- Sits between a motor's stator and its circuit board. It holds five solder pins and three Hall sensors, and closes the housing's window between the two spaces.
- Datum: the stator core's end, distances toward the board; angles about the motor's axis.
- Insulator on the core: end plate 1.2 mm thick, upright guides with inner flats 22.3 mm from the axis. A 3 mm slot mouth lies at 180°. An outer row of guides reaches 5.2 mm, its outer flats 38.4 mm from the axis; the coils and their links reach 6.1 mm.
- The housing's bearing tube, 20 mm in radius, runs through the middle. The rotor's magnets turn outside the core at 42.7 mm radius and reach 5 mm.
- Sensors 1.5 × 4.1 × 3 mm: radius 40.2 mm, at 160°, 180° and 200°, from 2.1 to 5.1 mm. They are lowered in blind with the board.
- Pins 1.8 × 17 mm at x = -32, y = 0, ±8.5 and ±17; the board lies at 16.4 to 18 mm.
- Five leads, 1.2 mm thick, must reach the pins' board side.
- Window at 10.5 mm: x = -29 to -42.6, y = ±22; a 1.5 mm foam gasket on it is squeezed to 1 mm.
- Hot winding, up to 130 °C; dipped in varnish.

Sensor position sets the motor's timing, so this part locates on the stator, not on the housing. A ring of 22.25 mm radius centres it inside the insulator's guides, and a 2.9 mm tongue in the slot mouth sets its angle.

Glass-filled PA6 of V0 grade insulates the pins and bears the heat. Moulding forms plate, ring and pockets together. The board side of the 1.4 mm plate lies 9.5 mm from the core, which squeezes the gasket to 1 mm.

The sensors arrive unseen, so each pocket starts 1.8 mm oversize and narrows to 0.1 mm of play at its end. Its end is closed by a 0.8 mm wall, which keeps the seal whole. In the varnish dip an open pocket takes on a film, and 0.05 mm a side uses up all the play at the end. So a tapered silicone plug closes each pocket before the dip and is drawn once the varnish has cured. It seals on the pocket's slopes; a rim of varnish left at the mouth does no harm, since the sensor has 0.9 mm a side to spare there. The pins press into 1.72 mm holes, lengthened by 2.5 mm bosses. Beside each pin a funnel narrows from 2.2 to 1.4 mm; it guides the lead through and leaves a gap small enough for varnish to fill.

CAD program (CadQuery, mm):

```python
"""Terminal carrier. It sits on the stator, holds the winding's pins and the sensors, and closes the housing's window.
z = 0 is the plate's board side, 9.5 mm from the stator core; z rises toward the core."""

from math import cos, radians, sin
import cadquery as cq

FLOOR_Z = 28.5
FLOOR_T = 3
GASKET_T = 1.5
SQUEEZE = 0.5
STACK_R = 42
STACK_Z = 42
YOKE_X = 22.4
SLOT_MOUTH = 3
END_T = 1.2
WINDOW_X, WINDOW_HALF, WINDOW_R, WINDOW_LAND = -29, 22, 42.6, 3.3
CARRIER_Z, CARRIER_T, POCKET_WALL, FUNNEL_H = FLOOR_Z + FLOOR_T + GASKET_T - SQUEEZE, 1.4, 0.8, 3.8
HALL_R = 40.2
HALL_ANGLES = (160, 180, 200)
HALL_SIZE = (1.5, 4.1, 3)
PHASE_PADS, PROTECTOR_PADS = [(-32, 17), (-32, 0), (-32, -17)], [(-32, 8.5), (-32, -8.5)]
PIN_SPOTS = PHASE_PADS + PROTECTOR_PADS
PIN_D = 1.8
LEAD_HOLE, LEAD_FUNNEL, LEAD_OFFSET, LEAD_SIDES = 1.4, 2.2, 3, (90, 90, 270, 225, 135)  # each hole lies toward its lead


def polar(r, angle):
    return cq.Vector(r * cos(radians(angle)), r * sin(radians(angle)), 0)


LEAD_SPOTS = [cq.Vector(*p, 0) + polar(LEAD_OFFSET, a) for p, a in zip(PIN_SPOTS, LEAD_SIDES)]


def window_plate(thickness, more=0):
    """A plate in the shape of the window in the housing's floor"""
    side = (
        cq.Workplane("XY")
        .box(WINDOW_R, 2 * (WINDOW_HALF + more), thickness, centered=(False, True, False))
        .translate((WINDOW_X + more - WINDOW_R, 0, 0))
    )
    return (
        cq.Workplane("XY")
        .circle(WINDOW_R + more)
        .extrude(thickness)
        .intersect(side)
        .edges("|Z")
        .fillet(1.5 + more)
    )


def sensor_pockets(wall=0):
    """Closed pockets with funnel mouths hold the Hall sensors in place on the stator; they open at z = 0, toward the board."""
    end = STACK_Z - END_T - CARRIER_Z - POCKET_WALL + wall
    mouth, throat, tip = [
        [size + play + 2 * wall for size in HALL_SIZE[:2]] for play in (1.8, 0.2, 0.1)
    ]
    pocket = (
        cq.Workplane("XY")
        .rect(*mouth)
        .workplane(offset=FUNNEL_H)
        .rect(*throat)
        .workplane(offset=end - FUNNEL_H)
        .rect(*tip)
        .loft(ruled=True)
        .translate((HALL_R, 0, 0))
        .val()
    )
    return cq.Workplane("XY").newObject(
        [pocket.rotate(cq.Vector(0, 0, 0), cq.Vector(0, 0, 1), a) for a in HALL_ANGLES]
    )


top, guide = STACK_Z - END_T - CARRIER_Z, YOKE_X - 0.15

bridge = (
    cq.Workplane("XY")
    .box(-WINDOW_X, 30, CARRIER_T, centered=(False, True, False))
    .translate((WINDOW_X, 0, 0))
)
bore = cq.Workplane("XY").circle(guide - 1).extrude(CARRIER_T)

# centres inside the insulator's guides
ring = (
    cq.Workplane("XZ")
    .polyline([(guide - 1.4, 0), (guide + 0.1, 0), (guide, top), (guide - 1.2, top)])
    .close()
    .revolve(360, (0, 0, 0), (0, 1, 0))
)

# a tongue in the slot's mouth sets its angle
tongue = (
    cq.Workplane("XY", origin=(1.1 - STACK_R, 0, top))
    .rect(1.4, SLOT_MOUTH - 0.1)
    .extrude(4, taper=1)
)

pin_boss = cq.Solid.makeCone(PIN_D, PIN_D + 0.1, 2.5, pnt=cq.Vector(0, 0, -2.5))
pin_bosses = cq.Workplane("XY").pushPoints(PIN_SPOTS).eachpoint(lambda loc: pin_boss.moved(loc))
pin_holes = (
    cq.Workplane("XY", origin=(0, 0, -2.5))
    .pushPoints(PIN_SPOTS)
    .circle(PIN_D / 2 - 0.04)
    .extrude(2.5 + CARRIER_T)
)

# funnels take the leads through beside their pins; varnish seals them
funnel = cq.Solid.makeCone(LEAD_HOLE / 2, LEAD_FUNNEL / 2, CARRIER_T)
funnels = cq.Workplane("XY").pushPoints(LEAD_SPOTS).eachpoint(lambda loc: funnel.moved(loc))

carrier = (
    window_plate(CARRIER_T, WINDOW_LAND + 0.2)
    .union(bridge)
    .cut(bore)
    .union(ring)
    .union(sensor_pockets(POCKET_WALL))
    .cut(sensor_pockets())  # silicone plugs close these during the varnish dip
    .union(tongue)
    .union(pin_bosses)
    .cut(pin_holes)
    .cut(funnels)
)

result = carrier
```
